The discharge frame of a spiral conveyor hangs beside the top of its column, and this piece joins the two. The column is round, 300 mm in radius, with vertical T-slots for M10 nuts every 45°. The frame's support is a level box tube, 203.2 mm wide and 76.2 high. It runs parallel to the radius through one slot, its middle 105 mm to the side of that radius, toward the next slot. Through it come about 2.4 kN of weight, 350 mm out from the column's face, and up to 4 kN of chain pull round the column at a radius of 650 mm. The frame must be turned slightly on the column to line up with its rails. 400 a year.

A curved plate spreads the load over two slots and gives the box a surface to be welded to. It is laser-cut from 6.35 mm steel and rolled to the column's 300 mm radius, then powder-coated after welding.

It spans 54°, which takes in the slots at ±22.5° with metal beyond them. It is 264 mm high, so that two screws fit above the box and two below it on each side. The outer rows are 232 mm apart and resist the frame's tipping. The inner rows are 58 mm from the box's middle, to leave room for its weld. At 48 mm, the 22 mm head of a flange screw would leave under 3 mm at the box's corners beside one T-slot, for a weld that needs about 5; at 58 mm it leaves over 11 mm. The nut in each T-slot is one bar with four tapped holes, and its designer is asked to move the inner two out from 48 to 58 mm as well.

The eight holes are slots, 11 by 28 mm, lying round the column; they let the frame turn by about 3.5 mm either way at the surface. Friction must then hold it. The chain pull amounts to 4 x 650 / 300 = 8.7 kN where the plate touches the column, and eight M10 screws clamped to 12 kN each hold 14 kN at a coefficient of 0.15.

The part in OpenSCAD (millimetres):

```openscad
// Saddle.

$fn = 96;

PLATE_6 = 6.35;
CLEAR_10 = 11;
STATION_ANGLE = 45;
COLUMN_R = 300;
SADDLE_Z = [3234, 3498];
SADDLE_ANGLE = 54;
SADDLE_SCREW_Z = [-116, -58, 58, 116];  // the inner rows leave room for the box's weld
SADDLE_CORNER = 12;
SADDLE_SLOT_L = 28;
SADDLE_SLOT_TURN = 1;  // its slots lie so many degrees nearer the box than the screws
SIDES = [-1, 1];
eps = 1;

half = (SADDLE_Z[1] - SADDLE_Z[0]) / 2;

// A slot under the head of a screw, along x, open at the top.
module slot(d, length, depth = 20) {
    translate([0, 0, -depth])
        linear_extrude(depth + eps)
            hull()
                for (s = SIDES)
                    translate([s * (length - d) / 2, 0])
                        circle(d = d);
}

// The bent plate, with square corners.
module plate() {
    rotate([0, 0, -SADDLE_ANGLE / 2])
        rotate_extrude(angle = SADDLE_ANGLE, $fn = 720)
            translate([COLUMN_R, -half])
                square([PLATE_6, 2 * half]);
}

// What rounding takes off the upper corner at the +y end.
module corner_cut() {
    rotate([0, 0, SADDLE_ANGLE / 2])
        translate([COLUMN_R - eps, 0, 0])
            rotate([90, 0, 90])
                linear_extrude(PLATE_6 + 2 * eps)
                    translate([-SADDLE_CORNER, half - SADDLE_CORNER])
                        difference() {
                            square(SADDLE_CORNER + eps);
                            circle(SADDLE_CORNER);
                        }
}

difference() {
    plate();

    for (my = [0, 1], mz = [0, 1])
        mirror([0, my, 0])
            mirror([0, 0, mz])
                corner_cut();

    for (s = SIDES, z = SADDLE_SCREW_Z)
        rotate([0, 0, s * (STATION_ANGLE / 2 - SADDLE_SLOT_TURN)])
            translate([COLUMN_R + PLATE_6, 0, z])
                rotate([90, 0, 90])
                    slot(CLEAR_10, SADDLE_SLOT_L);
}
```
